Engine door for the left side of a tracked mower, opened by hand for daily checks. In mm: x to the rear from the roll hoop's middle, y outward from the centre line, z from the ground.

- It continues the hood's lines. Inside of the sheet: y 376 up to z 940, sloping to y 260 at z 1,103, then level.
- Hoop's rear face x 38; sill top z 550; hull's end x 611; edge of the centre roof cover y 30.
- Two hinges on the hoop, opening 105 degrees, with M5 screws at x 59.5 and z 600, 636, 839, 875.
- A latch on the hull's end pulls the door inward with 100 N, against a stop on the sill whose face lies at y 376, from x 500 to 540 and up to z 580. Its keeper needs an M5 nut facing rearward at y 338, z 580.
- The battery tray reaches y 373.
- At least 0.14 m² of vent openings, to be screened from inside.
- One person hangs it. Thirty a year.

Flat facets suit thirty doors a year: the blank is laser-cut from 1.9 mm DC01 and folded on a brake, with no press tool.

Side, slope and roof are one sheet, and those two folds stiffen it lengthways. The rear edge would flap, so it turns inward by 71 mm. This return also gives the latch's keeper a face that looks rearward, with a 6.4 mm hole for a clinch nut. Above z 782 the rear edge runs up and forward, and the return follows it; the two lengths of return meet in a welded seam.

Gaps are about 3 mm to the sill and the roof cover, and 5 mm to the hoop. The flat side clears the battery tray by 3 mm.

Three windows with rounded corners open about 0.17 m². They also bring the bare sheet down to roughly 0.234 m² × 1.9 mm × 7.85 = 3.5 kg. Four 5.5 mm holes take the hinge screws.

The model, in build123d:

```python
"""Left door. The left side is -y here, so the brief's outward y has a minus sign."""

import math
from functools import cache
from build123d import *

SIDES = LEFT, RIGHT = -1, 1
T2 = 1.9
T3 = 3.04
T5 = 4.76
T6 = 6.35
T8 = 7.94
BEND_R = {T2: 3, T3: 4, T5: 7, T6: 10, T8: 20}  # inside radii on the brake
SEAM = 0.2  # each of two edges of one blank stands back so far from their weld
CLEAR = {3: 3.4, 4: 4.5, 5: 5.5, 6: 6.6, 8: 9, 10: 11, 12: 13.5, 16: 17.5}  # ISO 273 clearance holes
CLINCH_HOLE = 6.4  # for M5 self-clinching nuts
HULL_END = 611
SKIN_Y, WAIST_Z, ROOF_Y, ROOF_Z = 376, 940, 260, 1103
SKIN_OUT = SKIN_Y + T2
DOOR_X, DOOR_LOW, DOOR_KNEE_Z, DOOR_WAIST_X, DOOR_ROOF_X, DOOR_RETURN, DOOR_RISE, DOOR_THROAT = (43, HULL_END - T2), 553, 782, 397, 440, 71, 25, (392, 1047)
SPINE_HALF = 30
DOOR_GAP = 3
DOOR_NOTCH = (20, 650, 675)  # in the right door's return, round the silencer
SNORKEL = (90, 105)
SNORKEL_NOTCH = 86
SNORKEL_NECK_D = 54
SNORKEL_ROOM = 15
DOOR_WINDOW = [(97, 886, 28), (392, 886, 25), (542, 775, 25), (542, 601, 38), (152, 601, 38), (152, 735, 25), (97, 772, 25)]
DOOR_SHOULDER_WINDOW = [(98, 50, 22), (325, 50, 28), (364, 164, 14), (120, 164, 25)]
DOOR_ROOF_WINDOW = [(142, 66, 20), (368, 66, 20), (345, 212, 20), (142, 212, 20)]
HINGE_HOLES = (19, 18)
DOOR_HINGE_X = 40.5
DOOR_HINGE_Z = (618, 857)
SHORT_LATCH = 62
KEEPER_SCREW = 22
DOOR_LATCH = (297, 580)
UP = Vector(0, 0, 1)
AFT = Vector(1, 0, 0)
SUB = Mode.SUBTRACT


def out(side):
    return Vector(0, side, 0)


def aim(at, z, x=None):
    """The place at a point, with its z (and x) along the given directions."""
    return Plane(origin=Vector(at), z_dir=Vector(z), x_dir=None if x is None else Vector(x)).location


def spot(place, *point):
    return (place * Pos(*point)).position


def outline(corners):
    """A face from its corners, each with a radius if it has one."""
    points, runs = [Vector(c[0], c[1]) for c in corners], []
    for k, (p, corner) in enumerate(zip(points, corners)):
        a, b = (points[k - 1] - p).normalized(), (points[(k + 1) % len(points)] - p).normalized()
        half = math.radians(a.get_angle(b)) / 2
        r = corner[2] if len(corner) > 2 else 0
        runs.append([p + a * (r / math.tan(half)), p + (a + b).normalized() * (r / math.sin(half) - r), p + b * (r / math.tan(half))] if r else [p])
    edges = []
    for run, following in zip(runs, runs[1:] + runs[:1]):
        edges += [Edge.make_three_point_arc(*run)] if len(run) == 3 else []
        edges += [Edge.make_line(run[-1], following[0])] if (run[-1] - following[0]).length > 1e-6 else []
    face = Face(Wire(edges))
    return face if face.normal_at().Z > 0 else -face


def oblong(x0, x1, y0, y1, r=0):
    return [(x0, y0, r), (x1, y0, r), (x1, y1, r), (x0, y1, r)]


def rod(a, b, d, mode=Mode.ADD):
    """A cylinder from a to b on the open part."""
    a, b = Vector(a), Vector(b)
    add(Solid.make_cylinder(d / 2, (b - a).length, Plane(origin=a, z_dir=b - a)), mode=mode)


def bore(place, d, deep):
    """A hole along -z of a place."""
    rod(place.position, spot(place, 0, 0, -deep), d, SUB)


def normal_of(facet):
    return sum((a.cross(b) for a, b in zip(facet, facet[1:] + facet[:1])), Vector()).normalized()


def folded(facets, t, away_from, radii=None):
    """Folded sheet on the open part. Each facet is bent from the first earlier one that it shares an edge with; other shared edges are
    weld seams. The metal lies on the side of the facets that looks away from the given point. radii: for each facet, where they aren't the brake's."""
    facets = [[Vector(p) for p in f] for f in facets]
    sides = lambda f: list(zip(f, f[1:] + f[:1]))
    same = lambda a, b: (a - b).length < 1e-6
    if normal_of(facets[0]).dot(facets[0][0] - Vector(away_from)) < 0:
        facets[0].reverse()
    back, bends = [[0] * len(f) for f in facets], []
    for j, facet in enumerate(facets):
        if any(same(a, c) and same(b, d) for f in facets[:j] for a, b in sides(f) for c, d in sides(facet)):
            facet.reverse()
        shared = [(i, k, m) for i in range(j) for k, (a, b) in enumerate(sides(facets[i])) for m, (c, d) in enumerate(sides(facet)) if same(a, d) and same(b, c)]
        for i, k, m in shared[1:]:
            back[i][k] = back[j][m] = SEAM
        for i, k, m in shared[:1]:
            n0, n1, (a, b) = normal_of(facets[i]), normal_of(facet), sides(facets[i])[k]
            r = radii[j] if radii else BEND_R[t]
            reach = -r if n0.cross(n1).dot(b - a) > 0 else r + t
            back[i][k] = back[j][m] = abs(reach) * math.tan(math.radians(n0.get_angle(n1)) / 2)
            bends.append((i, k, j, m, reach))
    flats = []
    for facet, setbacks in zip(facets, back):
        n = normal_of(facet)
        ways = [(b - a).normalized() for a, b in sides(facet)]
        flats.append([p + (ways[k] * setbacks[k - 1] - ways[k - 1] * setbacks[k]) / ways[k - 1].cross(ways[k]).dot(n) for k, p in enumerate(facet)])
    solids = [Solid.extrude(Face(Wire.make_polygon(f)), normal_of(f) * t) for f in flats]
    for i, k, j, m, reach in bends:
        n0, n1, (a, b), (d, c) = normal_of(flats[i]), normal_of(flats[j]), sides(flats[i])[k], sides(flats[j])[m]
        way = (b - a).normalized()
        a, b = a + way * max(0, (c - a).dot(way)), b + way * min(0, (d - b).dot(way))
        solids.append(Solid.revolve(Face(Wire.make_polygon([a, b, b + n0 * t, a + n0 * t])), n0.get_angle(n1), Axis(a + n0 * reach, n0.cross(n1))))
    add(solids[0].fuse(*solids[1:]))


def face_plane(origin, x, y):
    return Plane(origin=origin, x_dir=x, z_dir=Vector(x).cross(Vector(y)))


def window(plane, corners):
    """Cuts a vent through the sheet that lies on a plane."""
    add(Solid.extrude(plane.offset(-2 * T2) * outline(corners), plane.z_dir * 4 * T2), mode=SUB)


SIDE_PLANE = {s: face_plane((0, s * SKIN_Y, 0), AFT, UP) for s in SIDES}
SHOULDER_PLANE = {s: face_plane((0, s * SKIN_Y, WAIST_Z), AFT, Vector(0, s * (ROOF_Y - SKIN_Y), ROOF_Z - WAIST_Z).normalized()) for s in SIDES}
ROOF_PLANE = {s: face_plane((0, 0, ROOF_Z), AFT, out(s)) for s in SIDES}
BODY_MIDDLE = Vector(0, 0, 750)
DOOR_HINGES = {s: [aim((DOOR_HINGE_X, s * SKIN_OUT, z), out(s), AFT) for z in DOOR_HINGE_Z] for s in SIDES}
DOOR_LATCHES = {s: aim((HULL_END, s * DOOR_LATCH[0], DOOR_LATCH[1]), AFT, out(s)) for s in SIDES}  # they draw the doors in against their stops


def leaf_holes(hinges, leaf):
    """leaf: -1 the fixed one, 1 the moving one."""
    return [h * Pos(leaf * HINGE_HOLES[0], s * HINGE_HOLES[1]) for h in hinges for s in SIDES]


def keeper_place(latch, reach):
    return latch * Pos(reach - 7, 0)


def keeper_hole(latch, reach):
    return keeper_place(latch, reach) * Pos(-KEEPER_SCREW + 8, 0)


def shoulder_point(side, x, z):
    return x, side * (SKIN_Y + (ROOF_Y - SKIN_Y) * (z - WAIST_Z) / (ROOF_Z - WAIST_Z)), z


def gusset_corners(side):
    return (DOOR_WAIST_X, side * SKIN_Y, WAIST_Z), (DOOR_WAIST_X, side * (SKIN_Y - DOOR_RETURN), WAIST_Z + DOOR_RISE), shoulder_point(side, *DOOR_THROAT)


def return_edge(side):
    """The free edge of a door's rear return, from below."""
    x, inner, (deep, low, high) = DOOR_X[1], side * (SKIN_Y - DOOR_RETURN), DOOR_NOTCH
    return [(x, inner, DOOR_LOW)] if side == LEFT else [(x, inner + deep, DOOR_LOW), (x, inner + deep, low), (x, inner, high)]


def engine_door(side):
    (x0, x1), y, inner, middle = DOOR_X, side * SKIN_Y, side * (SKIN_Y - DOOR_RETURN), side * (SPINE_HALF + DOOR_GAP)
    foot, knee, front, knee_in = (x1, y, DOOR_LOW), (x1, y, DOOR_KNEE_Z), (x0, y, WAIST_Z), (x1, inner, DOOR_KNEE_Z + DOOR_RISE)
    waist, waist_in, throat = gusset_corners(side)
    eave_front, eave_rear = shoulder_point(side, x0, ROOF_Z), shoulder_point(side, DOOR_ROOF_X, ROOF_Z)
    flank, shoulder = [(x0, y, DOOR_LOW), foot, knee, waist, front], [front, waist, throat, eave_rear, eave_front]
    returns = [[knee, knee_in, waist_in, waist], [foot, *return_edge(side), knee_in, knee]]
    with BuildPart() as door:
        folded([flank, *returns, shoulder, [eave_front, eave_rear, (DOOR_ROOF_X, middle, ROOF_Z), (x0, middle, ROOF_Z)]], T2, BODY_MIDDLE)
        window(SIDE_PLANE[side], DOOR_WINDOW)
        window(SHOULDER_PLANE[side], DOOR_SHOULDER_WINDOW)
        window(ROOF_PLANE[side], DOOR_ROOF_WINDOW)
        if side == RIGHT:
            (x, y), half = SNORKEL, SNORKEL_NOTCH / 2
            window(ROOF_PLANE[side], oblong(x0 - half, x + SNORKEL_NECK_D / 2 + SNORKEL_ROOM, y - half, y + half, 30))
        for place in leaf_holes(DOOR_HINGES[side], 1):
            bore(place, CLEAR[5], T2)
        bore(keeper_hole(DOOR_LATCHES[side], SHORT_LATCH), CLINCH_HOLE, T2)
    return door.part


@cache
def make_left_door():
    return engine_door(LEFT)


result = make_left_door()
```
